This deck plate closes the left rear corner of a rail cart's frame and carries the switch cabinet. In mm, x counts from the cart's centreline (left is negative) and y rearward, with the frame's rear face at y = 5,925.

- It rests on two girders of equal height, y 4,825 to 4,975 and y 5,775 to 5,925. They have M10 threads at x = −1,150 and −600, at y = 4,942 and 5,850.
- The side beam begins at x = −1,300, and a raised bed keeps inside x = −475.
- The deck ahead ends at y = 4,899 and must lift off while the cabinet stays wired.
- The cabinet, about 130 kg, has 11 mm foot holes at x = −1,220 and −560, y = 5,170 and 5,320.
- Its cable opening, 484 × 40 mm, is centred at x = −820, y = 5,056. Two M6 screw tips stick out 265 mm to either side.
- A fitter may stand on it.
- Two a year.

One flat plate does the job, 818 × 1,024 mm, cut from 10 mm S235. It stays a separate piece from the deck ahead, with a 2 mm gap, so that deck can come off without touching the cabinet's cables.

Between the girders the plate spans 800 mm. Cabinet and fitter together, about 2.5 kN at mid-span, give 0.5 kN m. That is 37 MPa and just under 2 mm of sag, so no ribs are needed.

The 10 mm also gives a full diameter of thread for the four M10 cabinet screws, which can then be driven from above with no nut to hold below. Four 11 mm holes fix the plate to the girders.

The cable slot matches the cabinet's, with 8 mm corners. The 11 mm holes beside it leave room for the tips of the M6 screws. Outline and slot have their edges broken by 0.5 mm, for hands and cables, and the plate is painted.

The model, in FreeCAD:

```python
"""Cabinet deck."""

import FreeCAD as App
import Part
from FreeCAD import Vector

SHEET = 3
CLEARANCE = {6: 6.6, 8: 9, 10: 11, 12: 13.5, 16: 17.5, 24: 26}
EDGE_BREAK, LONG_RIM = 0.5, 600  # ground at 45 degrees on sawn ends, on the outline of large plates and covers, and on openings with so long a rim
FRAME_Y = (15, 5925)
FRAME_TOP = 500
GIRDER_W = 150
BED_GIRDER_Y = (3720, 4900)
END_GIRDER_Y = (FRAME_Y[0] + GIRDER_W / 2, FRAME_Y[1] - GIRDER_W / 2)
DECK_T = 10
DECK_HALF = 1298
DECK_INNER = 480
DECK_GAP = 2
DECK_TOP = FRAME_TOP + DECK_T
DECK_SCREW_X, DECK_SCREW_ROW = (-1150, -600, 600, 1150), 42
CABINET_DECK_ROWS = (BED_GIRDER_Y[1] + DECK_SCREW_ROW, END_GIRDER_Y[1])
CABINET = ((-1480, -495), (4990, 5390), (DECK_TOP, 1395))
CABINET_BOLTS = [(x, y) for x in (-1220, -560) for y in (5170, 5320)]
STANDOFF = [(20, 0, 25)]
MOUNTING_FACE = CABINET[1][0] + 2 * SHEET + STANDOFF[0][2]
ENTRY_AT = (-820, MOUNTING_FACE + 35)
ENTRY_SLOT = (484, 40)
ENTRY_SCREWS = (-265, 265)


def drill(shape, d, depth, starts):
    return shape.cut([Part.makeCylinder(d / 2, depth, Vector(*p)) for p in starts])


def break_edges(shape, over=LONG_RIM):
    """Chamfers the top and bottom faces: their outline, and the openings whose rim is over that length."""
    flats = [face for face in shape.Faces if face.BoundBox.ZLength < 0.01]
    edges = [edge for face in flats for rim in face.Wires if rim.Length > over for edge in rim.Edges]
    return shape.makeChamfer(EDGE_BREAK, edges)


def rear_deck(side, span, rows):
    x = min(side * DECK_INNER, side * DECK_HALF)
    deck = Part.makeBox(DECK_HALF - DECK_INNER, span[1] - span[0], DECK_T, Vector(x, span[0], 0))
    return drill(deck, CLEARANCE[10], DECK_T, [(x, y, 0) for x in DECK_SCREW_X if x * side > 0 for y in rows])


def entry_slot(z, t):
    corner = Vector(ENTRY_AT[0] - ENTRY_SLOT[0] / 2, ENTRY_AT[1] - ENTRY_SLOT[1] / 2, z)
    slot = Part.makeBox(*ENTRY_SLOT, t, corner)
    return slot.makeFillet(8, [e for e in slot.Edges if e.BoundBox.ZLength > t / 2])


deck = rear_deck(-1, (BED_GIRDER_Y[1] + DECK_GAP / 2, FRAME_Y[1]), CABINET_DECK_ROWS)
deck = deck.cut(entry_slot(0, DECK_T))
deck = drill(deck, CLEARANCE[10], DECK_T, [(ENTRY_AT[0] + dx, ENTRY_AT[1], 0) for dx in ENTRY_SCREWS])  # room for the tips of the entry's screws
deck = drill(deck, 10, DECK_T, [(x, y, 0) for x, y in CABINET_BOLTS])

result = break_edges(deck)
Part.show(result)
```
